- Gives an M6 jack screw its thread. The screw pushes a gearbox sideways until its pinion meshes with a rack, before the gearbox is bolted down.
- Datum: the face of a 19.05 mm steel plate on which the gearbox lies, at the plate's edge.
- The gearbox flange is 10 mm thick, so the screw's axis stands 5 mm above the datum face. The flange's side is 10 mm in from the plate's edge.
- Sliding range: 3 mm. A nut locks the screw from outside.
- Load: up to 1.64 kN along the screw, if the teeth push back at the drive's peak force of 4,500 N.
- 90 a year, on painted steelwork indoors.

A small block of 9.53 mm S235 plate is enough, 30 × 34 mm, laser-cut, then drilled and tapped M6 right through. That gives 1.6 diameters of thread.

It is welded flat against the plate's edge, covers its full 19 mm, and stands 15 mm above the face. The thread sits 7.05 mm off the lug's middle, which brings the screw to half the flange's thickness, so it pushes without tipping the gearbox.

The lever from the plate's face to the screw is only 5 mm. Bending there is 1,640 × 5 / (30 × 9.53² / 6) = 18 MPa, so the lug needs no rib.

The part in CadQuery (millimetres):

```python
"""Jack lug, drawn about its middle. z = 0 lies against the plate's edge; the face that carries the gearbox is at y = -2.05, and -y points up from it."""

import cadquery as cq

PLATE_10 = 9.53
PLATE_19 = 19.05
GEARBOX_FLANGE = 10
JACK_LUG = (30, 34)

JACK_SCREW, JACK_LUG_Z = (0, -GEARBOX_FLANGE / 2), PLATE_19 - JACK_LUG[1] / 2
thickness = PLATE_10
corner = 3
tap = 6

result = (
    cq.Workplane("XY")
    .box(*JACK_LUG, thickness, centered=(True, True, False))
    .edges("|Z")
    .fillet(corner)
    .faces(">Z")
    .workplane(origin=(0, 0, 0))
    .moveTo(JACK_SCREW[0], JACK_SCREW[1] - JACK_LUG_Z)
    .hole(tap)
)
```
